The top of our surgical cart needs a deck round the foot of the robot arm, in two halves that meet at x = 0. This is the front half, toward -x. The datum is the arm's mounting face, on its vertical axis.

At the deck's level the arm's foot is 246 wide and reaches x = -128, with front corners of 112 radius. The cart's plastic top lies at z = -7 in the middle and falls to -10.3 at y = ±190. It stays flat forward to x = -200. A rubber strip 8 wide covers its seam along y = 0 and stands 1 mm higher. Rubber plugs in it start at about y = ±192.

Four 12 mm pillars with 5.5 bores end at z = -6, at x = -168 and -22, y = ±165. They stand on a steel plate with M5 threads, 34 below. The deck gets its protective earth from that plate, through the pillars and their screws. People lean on the deck, and fluids get spilled on it. Sealant will fill the joints. 60 a year.

A deck that people lean on, above a plastic top that can't carry them, has to stand on the four pillars alone. I mill it from 6061-T6 plate and paint it, but its seats for the pillars and for the screws' heads stay bare, to earth it. It is 16 mm thick over the pillars, so it is stiff between them.

The underside is hollowed to z = -6 across ±178. It rests on the pillars and clears the crown of the plastic by 1 mm, which the rubber strip just fills. Only the side rims go lower, to -9.5, where the top has fallen away, and they hide the gap at the sides. Along the front it stays open, from 1 mm in the middle to 4 next to the rims, and the sealant has to fill it.

The plan is 380 wide and reaches x = -183, inside the plugs and the flat area. The cut-out follows the arm's foot with a 1.5 mm gap for sealant. A collar 9 mm high surrounds it, so spilled fluid runs away from that joint. An 8 mm bevel takes off the outer edge. The M5 heads are sunk 9 mm. They are 5 high, so each alone would leave an open well 4 mm deep in which spills would stand. Once the screws are tight, I have the four wells filled flush with sealant. It is a neutral-curing silicone, because the acid that other silicones give off would attack the bare seats. To take the deck off, it is cut out of the wells and picked out of the screws' sockets. The model shows the metal alone, so the wells and the gap along the front are open in it.

The model, in build123d:

```python
"""Front deck. Here z counts from the floor: the arm's mounting face, the brief's datum, lies at z = 850."""

import math
from types import SimpleNamespace
from build123d import *

BASE_H = 157.5
SEAM = 0.5  # each half of the deck stops this short of x = 0, and the arm's foot this short of its upper seam
BASE_PLANS = ((0, 128, 100, 123, 112, 75), (18, 127, 99, 122, 111, 74), (119, 106, 90, 93, 64, 24), (124, 102, 87, 90, 62, 24), (BASE_H - SEAM, 69, 69, 69, 68, 68))
THREADS = {2: (3.8, 2, 1.5, 2.4, 4.2, .4), 2.5: (4.5, 2.5, 2, 2.9, 5, .45), 3: (5.5, 3, 2.5, 3.4, 5.8, .5), 4: (7, 4, 3, 4.5, 7.5, .7), 5: (8.5, 5, 4, 5.5, 9.5, .8),
           6: (10, 6, 5, 6.6, 11, 1), 8: (13, 8, 6, 9, 14, 1.25), 10: (16, 10, 8, 11, 17, 1.5), 12: (18, 12, 10, 13.5, 20, 1.75), 16: (24, 16, 14, 17.5, 26, 2)}
DECK = SimpleNamespace(front=-183, back=156, half=190, foot=840.5, relief=844, top=860, collar=869, corner=14, edge=8, screws=(-168, -22, 22, 134), screw_y=165, sink=9)
DOWN = (Align.CENTER, Align.CENTER, Align.MAX)


def broken(points):
    """An outline whose corners (a, b, chamfer) are cut off."""
    out = []
    for k, p in enumerate(points):
        if len(p) == 2:
            out.append(p)
            continue
        for q in (points[k - 1], points[(k + 1) % len(points)]):
            t = p[2] / math.dist(p[:2], q[:2])
            out.append((p[0] + (q[0] - p[0]) * t, p[1] + (q[1] - p[1]) * t))
    return out


def half_section(points):
    """The sketch of a round piece's half section, from its corners (r, z)."""
    return Face(Wire.make_polygon([(r, 0, z) for r, z in broken(points)]))


def holes(kind, d, depth, places, sink=0, thread=None):
    """Holes that run down from their places. kind: tap (d: the thread), clear (for that screw; sink: its counterbore), drill, flat, ream, countersunk,
    or cone (the seat of a cone point)."""
    return SimpleNamespace(kind=kind, d=d, depth=depth, places=list(places), sink=sink, thread=thread)


def cone_pilot(h):
    return round(0.3 * h.d, 1)


def bores(*sets):
    """What those sets of holes take away."""
    out = []
    for h in sets:
        r = (THREADS[h.d][3] if h.kind in ("clear", "countersunk") else h.d) / 2
        side = [(r, -h.depth), (r, 0.5)]
        if h.thread:
            core = r - THREADS[h.d][5] / 2
            side = [(core, -h.depth), (core, -h.thread), (r, -h.thread), (r, 0.5)]
        if h.sink:
            side = [(r, -h.depth), (r, -h.sink), (THREADS[h.d][4] / 2, -h.sink), (THREADS[h.d][4] / 2, 0.5)]
        if h.kind == "countersunk":
            side = [(r, -h.depth), (r, r - 1.12 * h.d), (1.12 * h.d + 0.5, 0.5)]
        if h.kind == "cone":
            side = [(cone_pilot(h) / 2, -h.depth), (cone_pilot(h) / 2, cone_pilot(h) / 2 - r), (r + 0.5, 0.5)]
        point = side[0][0] * {"tap": 0.36, "drill": 0.36, "ream": 0.36, "cone": 0.6}.get(h.kind, 0)
        tool = Solid.revolve(half_section([(0, -h.depth - point), *side, (0, 0.5)]), 360, Axis.Z)
        out += [place * tool for place in h.places]
    return out


def block(x0, x1, y0, y1, z0, z1):
    return Solid.make_box(x1 - x0, y1 - y0, z1 - z0, Plane((x0, y0, z0)))


def base_plan(z, front, back, half, front_r, back_r, less=0):
    """The base's outline at one height."""
    with BuildSketch(Plane.XY.offset(z)) as plan:
        with Locations(((back - front) / 2, 0)):
            Rectangle(front + back - 2 * less, 2 * (half - less))
        fillet(plan.vertices().group_by(Axis.X)[0], front_r - less)
        fillet(plan.vertices().group_by(Axis.X)[-1], back_r - less)
    return plan.sketch.face()


def rounded_outline(corners):
    """A flat outline from its corners (x, y, radius)."""
    face = Face(Wire.make_polygon([(x, y) for x, y, _ in corners]))
    for x, y, r in corners:
        if r:
            face = face.fillet_2d(r, [face.vertices().sort_by_distance((x, y, 0))[0]])
    return face


DECK_GAP, COLLAR_W, RELIEF_HALF = 1.5, 8.5, DECK.half - 12  # round the base; the collar's flat top; the hollow underneath


def deck_holes(side):
    return [holes("clear", 5, DECK.top - DECK.relief + 1, [Pos(x, y, DECK.top) for x in DECK.screws if x * side > 0 for y in (DECK.screw_y, -DECK.screw_y)], DECK.sink)]


def deck_outline(side):
    end = DECK.back if side > 0 else DECK.front
    corner = DECK.corner if side < 0 else DECK.edge + 1
    return [(side * SEAM, -DECK.half, 0), (end, -DECK.half, corner), (end, DECK.half, corner), (side * SEAM, DECK.half, 0)]


side = -1

rise = DECK.collar - DECK.top
with BuildPart() as deck:
    extrude(Pos(0, 0, DECK.foot) * rounded_outline(deck_outline(side)), DECK.top - DECK.foot, dir=(0, 0, 1))
    chamfer([e for e in deck.faces().sort_by(Axis.Z)[-1].edges() if abs(e.center().X) > 1], DECK.edge)
    collar = [base_plan(z, *BASE_PLANS[0][1:], -DECK_GAP - more) for z, more in ((DECK.top, COLLAR_W + rise), (DECK.collar, COLLAR_W))]
    add(Solid.make_loft([f.outer_wire() for f in collar], ruled=True) & block(*sorted((side * SEAM, side * 200)), -200, 200, 800, 900))
    extrude(base_plan(DECK.foot, *BASE_PLANS[0][1:], -DECK_GAP), 40, dir=(0, 0, 1), mode=Mode.SUBTRACT)
    with Locations((0, 0, DECK.relief)):
        Box(400, 2 * RELIEF_HALF, 5, align=DOWN, mode=Mode.SUBTRACT)  # clears the crown of the cart's plastic top
    add(bores(*deck_holes(side)), mode=Mode.SUBTRACT)  # sealant fills the wells over the screws' heads, flush with the top

result = deck.part
```
